Design the left thigh of a 200 mm poseable display figure, which links hip and knee. Measure from the hip axis where it meets the thigh's inner face. There the pelvis offers a 14 mm friction ring round a 9 mm pilot, 4.6 mm longer than the ring, with an M3 thread in its end; an M3 x 16 screw from outside presses the thigh on with 90 N. The pelvis's belt hangs 14 mm above the hip axis and reaches 11 mm before and behind it, and the thigh swings 101 degrees each way under it. The knee axis is 27 mm below and 1.5 mm behind. The shin's tongue there is centred 10.75 mm outboard; it is 10 mm wide, sweeps a radius of 8.8 mm, and has an M3 thread for a second M3 x 16 screw, at 100 N. The shin's flat top is 10.3 mm from the knee axis, and the knee must bend back 80 degrees. Both screws have a locking patch; their heads carry 8 mm disc springs and must not stand out. 100 a year.

Both joints rub on flat faces, so I print the thigh on its side in PA12 powder, which keeps those faces flat. It is a shell, 21.5 mm wide and 23 mm deep, with 1.5 mm walls.

The top is faceted: its furthest corner is 13.6 mm from the hip axis and passes 0.4 mm under the belt. A 9.4 mm seat takes the pilot, and the hip screw's head sits at the bottom of a well from the outer side.

The knee fork has a 10.8 mm slot, and its roof is 9.3 mm above the knee axis, 0.5 mm clear of the tongue. The outer cheek has a 12 mm friction ring and the sunk screw head; the tip ends blind in the inner cheek. The rear lower corner would reach 12.2 mm from the knee axis and strike the shin. Rounded to 6 mm, it would still reach 10.1 mm. That clears the shin by only 0.2 mm, and a printed face may be 0.3 mm out, so the knee might catch at about 60 degrees, short of the 80 it needs. I therefore round it to 8 mm, which leaves 0.5 mm at 80 degrees; at nominal size the knee folds past 90. Two 4.5 mm holes in the fork's roof let the powder out.

The model, in build123d:

```python
"""Left thigh. A faceted shell with the hip pilot's seat in its inner side and the knee fork below.

The origin lies on the hip axis in the middle of the thigh's width, 10.75 outboard of its inner face; x points outboard, y to the rear and z up."""

from build123d import *

WALL, ROOF_WALL = 1.5, 2.5  # skin, over a fork
ESCAPE_D = 4.5  # holes in hidden faces that let the powder out
GAP, LEAD = 0.4, 0.4  # between free faces; lead-in on holes, slots, forks and pilots
SCREW_L = 16
WASHER_T = 0.5
DISC_H = 0.55
HOLE_D, WELL_D, WELL_FLOOR, TIP_ROOM = 3.4, 8.6, 2.3, 1  # a screw's hole, and the well that sinks its head and centres springs and washer
# How far each joint's screw squeezes its two disc springs together; after each, the force in N and the holding torque in N mm at a friction of 0.25
SQUEEZE = {
    "ankle": 0.35,  # 100, 155
    "knee": 0.35,  # 100, 155
    "hip": 0.3,  # 90, 165
    "waist": 0.15,  # 53, 95
    "shoulder": 0.3,  # 90, 105
    "arm": 0.15,  # 53, 65
    "elbow": 0.15,  # 53, 65
    "neck": 0.1,  # 38, 45
    "wrist": 0.1,  # 38, 45
}
TONGUE_W = 10
LEG_RING_R = 6
RING_W = 1.5
PILOT_D = 9
PILOT_L = 4.6
SWIVEL_FLOOR = 6.5  # between the pilot's seat and the washer; it puts the screw's locking patch in the pilot's thread
THIGH_L, THIGH_W, THIGH_D, THIGH_TOP_D = 27, 21.5, 23, 15
THIGH_TOP, THIGH_CREASE, THIGH_END, THIGH_ROOF = 9.3, -7.2, -34, -17.7
KNEE_BACK, KNEE_R = 1.5, 8  # the pivot's offset and the rounding that let the knee fold
SLOT_W = TONGUE_W + 2 * GAP
STACK = WASHER_T + 2 * DISC_H - max(SQUEEZE.values())
HUB_R = (PILOT_D + GAP) / 2 + WALL
SWIVEL_SEAT = PILOT_L + GAP + SWIVEL_FLOOR
HANGING = (Align.CENTER, Align.CENTER, Align.MAX)


def outline(points):
    """A face through the points."""
    with BuildSketch() as sketch:
        with BuildLine():
            Polyline(*points, close=True)
        make_face()
    return sketch.sketch


def mirrored(half):
    """The points of one half and their mirror images."""
    return half + [(-u, v) for u, v in reversed(half) if u]


def turned(points):
    """A solid about z from points (radius, height)."""
    with BuildPart() as solid:
        with BuildSketch(Plane.XZ):
            add(outline(points))
        revolve(axis=Axis.Z)
    return solid.part


def pivot(y=0, z=0):
    """The middle of a bore that runs along x."""
    return Plane.YZ.shift_origin((0, y, z))


def screw_way(seat, face, length):
    """A screw's way down z: a well from the face, which narrows to the washer's seat, then a hole that ends past the tip."""
    well, hole, end = WELL_D / 2, HOLE_D / 2, seat + STACK - length - TIP_ROOM
    return turned([(0, face + WALL), (well + LEAD, face + WALL), (well + LEAD, face), (well, face - LEAD), (well, seat + WASHER_T), (well - WASHER_T, seat),
                   (hole + LEAD, seat), (hole, seat - LEAD), (hole, end), (0, end)])


def friction_ring(r, width):
    """The raised ring on the cheek at +z that a tongue of that width rubs on."""
    face = width / 2
    return turned([(r - RING_W, face), (r, face), (r + GAP, face + GAP), (r - RING_W - GAP, face + GAP)])


def fork_bore(width, face, length=SCREW_L):
    """A screw's way through a fork round a tongue of that width: sunk in the cheek at +z, blind in the other."""
    r, inner = HOLE_D / 2, -width / 2 - GAP
    with BuildPart() as bore:
        add(screw_way(width / 2 + WELL_FLOOR, face, length))
        add(turned([(0, inner), (r + LEAD, inner), (r, inner - LEAD), (0, inner - LEAD)]))
    return bore.part


def pilot_seat(face):
    """The other half of a swivel, from its rubbing face at z = 0: the pilot's seat, and the screw's way from the far face."""
    r = (PILOT_D + GAP) / 2
    with BuildPart() as seat:
        add(turned([(0, 0), (r + LEAD, 0), (r, LEAD), (r, PILOT_L + GAP), (0, PILOT_L + GAP)]))
        add(screw_way(SWIVEL_SEAT, face, SWIVEL_SEAT))
    return seat.part


def fork_lead(z, inward, back):
    """The lead-in on both cheeks at a fork's open end, as far to the rear as y = back."""
    with BuildPart() as lead:
        with BuildSketch(Plane.XZ.offset(-back)):
            add(outline(mirrored([(SLOT_W / 2 + LEAD, z), (SLOT_W / 2, z + inward * LEAD)])))
        extrude(amount=back + THIGH_D, dir=(0, -1, 0))
    return lead.part


upper = [(THIGH_TOP_D / 2, THIGH_TOP), (THIGH_D / 2, THIGH_CREASE)]
with BuildPart() as thigh:
    with BuildSketch(Plane.YZ) as side:
        add(outline(mirrored(upper + [(THIGH_D / 2, THIGH_END)])))
        fillet(side.vertices().group_by(Axis.Y)[0].sort_by(Axis.X)[-1], KNEE_R)
    extrude(amount=THIGH_W / 2, both=True)
    with Locations((0, 0, THIGH_ROOF)):
        Box(SLOT_W, THIGH_D, THIGH_L, align=HANGING, mode=Mode.SUBTRACT)
    add(fork_lead(THIGH_END, 1, THIGH_D / 2), mode=Mode.SUBTRACT)
    with BuildPart(mode=Mode.SUBTRACT):  # the room inside
        with BuildSketch(Plane.YZ):
            add(outline(mirrored(upper + [(THIGH_D / 2, THIGH_ROOF + ROOF_WALL - WALL)])))
            offset(amount=-WALL, kind=Kind.INTERSECTION)
        extrude(amount=THIGH_W / 2 - WALL, both=True)
        with Locations(pivot()):
            Cylinder(HUB_R, THIGH_W, mode=Mode.SUBTRACT)
    with BuildSketch(Plane.XY.offset(THIGH_ROOF)):
        with GridLocations(0, THIGH_D / 2, 1, 2):
            Circle(ESCAPE_D / 2)
    extrude(amount=ROOF_WALL, mode=Mode.SUBTRACT)
    with Locations(pivot(KNEE_BACK, -THIGH_L)):
        add(friction_ring(LEG_RING_R, TONGUE_W))
        add(fork_bore(TONGUE_W, THIGH_W / 2), mode=Mode.SUBTRACT)
    with Locations(Plane.YZ.offset(-THIGH_W / 2)):
        add(pilot_seat(THIGH_W), mode=Mode.SUBTRACT)

result = thigh.part
```
